- This is the fixed lower column of a height-adjustable floor lamp. It joins a foot to a collar and guides a sliding stem inside.
- Datum: the foot's shoulder. The collar's shoulder is 674 mm above it.
- Both neighbours have M23 x 1 male threads that reach 25 mm into the column. Beyond its thread the collar has a plain nose, 21.6 mm across, to 45 mm.
- Inside, a plastic guide bush 21.7 mm across runs between 251 and 629 mm and must not rattle. Below it lies a coil of flex 20 mm across.
- Bending: 26 N·m along the whole length.
- Seen and touched; antique brass look, dry rooms.
- 400 a year.

Stock drawn tube in brass C260 does this with two cuts and two taps. The size that fits is 25.4 mm with a 1.7 mm wall, because its 22.0 mm bore does three jobs as it comes. It is the tapping size for M23 x 1, it gives the 21.7 mm bush 0.3 mm of play, and it clears the coil.

The weakest section is under the threads, where 1.2 mm of wall remains. Its section modulus is about 527 mm³, so 26 N·m gives 49 MPa, which brass carries easily.

The tube is sawn to 674 mm, so both shoulders seat on its ends. Each end is tapped 27 mm deep, 2 mm more than the threads reach, so neither neighbour bottoms before its shoulder closes.

The part in CadQuery (millimetres):

```python
"""Outer tube."""

import cadquery as cq

STEM_THREAD = (23, 1)
OUTER_D, OUTER_L = 25.4, 674
OUTER_WALL = 1.7
OUTER_TAP = 27

result = (
    cq.Workplane("XY")
    .circle(OUTER_D / 2)
    .circle(OUTER_D / 2 - OUTER_WALL)
    .extrude(OUTER_L)
    .faces("<Z")
    .workplane(centerOption="CenterOfBoundBox")
    .hole(STEM_THREAD[0], OUTER_TAP)
    .faces(">Z")
    .workplane(centerOption="CenterOfBoundBox")
    .hole(STEM_THREAD[0], OUTER_TAP)
)
```
